Five status lamps, 7 mm apart in a row, sit behind the wall of a sealed PC-ABS box that goes 2 m under water, and their light must leave through an opening of 36.1 x 5.1 mm with 2 mm corner radii. The wall is 3.8 mm thick, the next piece outside stands 3.9 mm from its outer face, and the joint must stay tight for the life of the product against 0.2 bar from outside; 30,000 a year are needed.

What matters is a clear window that cannot leak. Clear polycarbonate passes the light and can be welded to the PC-ABS wall, so no gasket or screw is needed.

It is a plug of 36 x 5 mm, 2 mm deep, with a rim 3 mm wide all round. The rim lies on the outside. Water pressure then pushes it onto its weld: 42 x 11 mm at 0.02 MPa gives about 9 N. With the rim inside, the water would push through the opening and pull the weld open: 36.1 x 5.1 mm at 0.02 MPa gives about 3.7 N.

The rim is 2 mm thick and leaves 1.9 mm to the next piece. The row of lamps spans 28 mm, so 4 mm of clear plug remains beyond each end lamp's centre. Both steps taper by 2° away from the rim's inner face, where the polished mould parts.

CAD program (CadQuery, mm):

```python
"""Lens."""

import cadquery as cq

LENS, LENS_RIM = (36, 5, 2), 3


def outline(length, width, r):
    """A rectangle with corner radius r."""
    return cq.Sketch().rect(length, width).vertices().fillet(r)


def make_lens():
    """Clear plug, welded into the box's wall in front of the five lamps; z = 0 is the wall's outer face, and z points out of the box."""
    length, width, thickness = LENS
    rim = (
        cq.Workplane("XY")
        .placeSketch(outline(length + 2 * LENS_RIM, width + 2 * LENS_RIM, 4))
        .extrude(thickness, taper=2)
    )
    plug = (
        cq.Workplane(cq.Plane(origin=(0, 0, 0), xDir=(1, 0, 0), normal=(0, 0, -1)))
        .placeSketch(outline(length, width, 2))
        .extrude(thickness, taper=2)
    )
    return rim.union(plug)


result = make_lens()
```
